- Two of these turn a flat magnet into a round core, so that a meter's coil sees an even field.
- Datum: the coil's axis. The magnet's pole face lies 2.5 mm from it and measures 12 mm across by 7 mm along the axis.
- An iron ring with a 15 mm bore surrounds the core. The gap must hold about 0.23 T.
- The coil's inner face passes 6.35 mm from the axis and must keep 0.3 mm of air. Its wires are 2.2 mm wide. They work 40 degrees either way from the pole's centreline and can reach 45.
- Frame lugs begin 5.6 mm either side of the centreline, next to the pole face.
- Cemented in place; indoors.
- 400,000 a year, two a meter.

The field is even only while the wires stay under the curved face. They cover about 10 degrees either side of the coil's centre, so at the end of the scale they reach 50 degrees. The face has a radius of 5.9 mm and runs to about 57 degrees each way, and it leaves the coil 0.45 mm.

The shoe is 10 mm wide, which keeps it 0.6 mm from the frame's lugs, and 7 mm long like the magnet. Its flat back sits on the pole face.

The material is pure iron powder, pressed and sintered. Flux is no difficulty: 0.23 T over a gap face of about 94 mm² gives 0.3 T through the shoe's 70 mm² back, far below saturation. The section is the same all along the axis, so a plain die and two punches make it. The corners are rounded by 0.2 mm.

The model, in FreeCAD:

```python
"""Pole shoe. Spreads the flux evenly over the coil's swing, which makes the scale even."""

import FreeCAD as App
import Part
from FreeCAD import Vector

CORE_D = 11.8
CORE_H = 7
MAGNET_L = 5
SHOE_W = 10
SHOE_R = 0.2

core = Part.makeCylinder(CORE_D / 2, CORE_H, Vector(0, 0, -CORE_H / 2))
box = Part.makeBox(
    SHOE_W, CORE_D, CORE_H, Vector(-SHOE_W / 2, MAGNET_L / 2, -CORE_H / 2)
)
shoe = core.common(box).Solids[0]

upright = [e for e in shoe.Edges if abs(e.tangentAt(e.FirstParameter).z) > 0.99]
shoe = shoe.makeFillet(SHOE_R, upright)

result = shoe
Part.show(result)
```
